The rear of a hospital delivery robot's cabin is covered by two halves, mirror images of each other. Please design the left one, and keep tooling cheap: 1,200 halves a year.

x runs forward and y left from midway between the drive wheels, heights from the floor, in mm. The outside continues the cabin's surface: flank at y 210, corner radius 85, and a back bowed with 750 mm radius that reaches x −250. The halves meet at y 0. The cover below ends at 286, the roof starts at 932, and a front pillar begins at x 28. From x 27 forward the cover steps up and the roof steps down to meet that pillar.

An upright with its outer face at y 206.5 stands at x −140 and takes M4 screws at any height. One M4 screw with a 7.6 mm head, on the middle line 293 high, holds both halves at the back. A flat panel lies against the flank at y 210, so nothing may stand out there.

The shell fills the 3.5 mm between the upright's face and the cabin's surface, and that sets its wall. It is enough to sink an M4 countersunk head: the 9.2 mm cone goes 2.35 mm deep and leaves 1.15 mm under it, and the flank stays flat for the panel.

I mould it in ABS. The piece wraps round one corner, so the mould opens across that corner, and flank and back both draw without slides. The screw holes are drilled afterwards.

To save a second mould, the shell is symmetrical about its middle height. Turned over, it is the right half. The two flank screws therefore sit 230 mm above and below the middle. The back edge has a half hole near both ends, 316 mm from the middle; the lower pair takes the shared screw, and the upper pair stays empty.

It is 645 mm high, which leaves 0.5 mm at the cover below and at the roof, and 0.5 mm on each side of the middle line. The front edge lies at x 26.5, 0.5 mm behind the steps in cover and roof.

The part in CadQuery (millimetres):

```python
"""Back shell. Half of the cabin's dark back. Drawn for the left, about its middle height."""

import math
import cadquery as cq

HALF_W = 210
TAIL_X, TAIL_R, TAIL_CORNER = -250, 750, 85
THICK_WALL = 3.5
SEAM = 0.5
RING_TOP = 286
PILLAR_X = 28
ROOF_HEM = 932
TRAY_Z = 275
TRAY_T = 3
UPRIGHT_XS = (36, -140)
SHELL_SCREW_RISE = 230
ANGLE_HOLE = 15
TRAY_TOP = TRAY_Z + TRAY_T
BACK_MID = (RING_TOP + ROOF_HEM) / 2
LOW_SCREW_Z = TRAY_TOP + ANGLE_HOLE
CLEAR = {2: 2.4, 3: 3.4, 4: 4.5, 5: 5.5, 6: 6.6}  # clearance holes, ISO 273 medium
SINK_D = 9.2  # takes the head of an ISO 10642 M4
SIDES = (1, -1)


def polar(centre, radius, angle):
    return centre[0] + radius * math.cos(math.radians(angle)), centre[1] + radius * math.sin(math.radians(angle))


TAIL_CENTRE = (TAIL_X + TAIL_R, 0)
TAIL_TURN = math.degrees(math.asin((HALF_W - TAIL_CORNER) / (TAIL_R - TAIL_CORNER)))
REAR_CORNER = polar(TAIL_CENTRE, TAIL_R - TAIL_CORNER, 180 - TAIL_TURN)

half = (ROOF_HEM - RING_TOP) / 2 - SEAM


def wall_section(centre, radius, angle):
    """The upright wall's section, radius out from centre. The room inside flares at both ends, for draft."""
    out = polar((0, 0), 1, angle)
    plane = cq.Plane(origin=(*centre, 0), xDir=(*out, 0), normal=(out[1], -out[0], 0))
    inside = radius - THICK_WALL
    return cq.Workplane(plane).polyline(
        [(radius, -half), (radius, half), (inside, half - 0.35), (inside, -half + 0.35)]
    ).close()


flank = wall_section(REAR_CORNER, TAIL_CORNER, 90).extrude(PILLAR_X - 1 - SEAM - REAR_CORNER[0])
corner = wall_section(REAR_CORNER, TAIL_CORNER, 90).revolve(90 - TAIL_TURN, (0, 0, 0), (0, 1, 0))
tail = wall_section(TAIL_CENTRE, TAIL_R, 180 - TAIL_TURN).revolve(TAIL_TURN, (0, 0, 0), (0, 1, 0))

shell = flank.union(corner).union(tail)
shell = shell.cut(cq.Workplane("XY").box(600, 2 * SEAM, 800))

# For M4 countersunk screws, from the left flank
flank_plane = cq.Plane(origin=(UPRIGHT_XS[1], HALF_W, 0), xDir=(1, 0, 0), normal=(0, 1, 0))
shell = (
    shell.copyWorkplane(cq.Workplane(flank_plane))
    .pushPoints([(0, side * SHELL_SCREW_RISE) for side in SIDES])
    .cskHole(CLEAR[4], SINK_D, 90, depth=6)
)

tail_holes = (
    cq.Workplane("YZ", origin=(TAIL_X + 8, 0, 0))
    .pushPoints([(0, side * (BACK_MID - LOW_SCREW_Z)) for side in SIDES])
    .circle(CLEAR[4] / 2)
    .extrude(-12)
)

result = shell.cut(tail_holes)
```
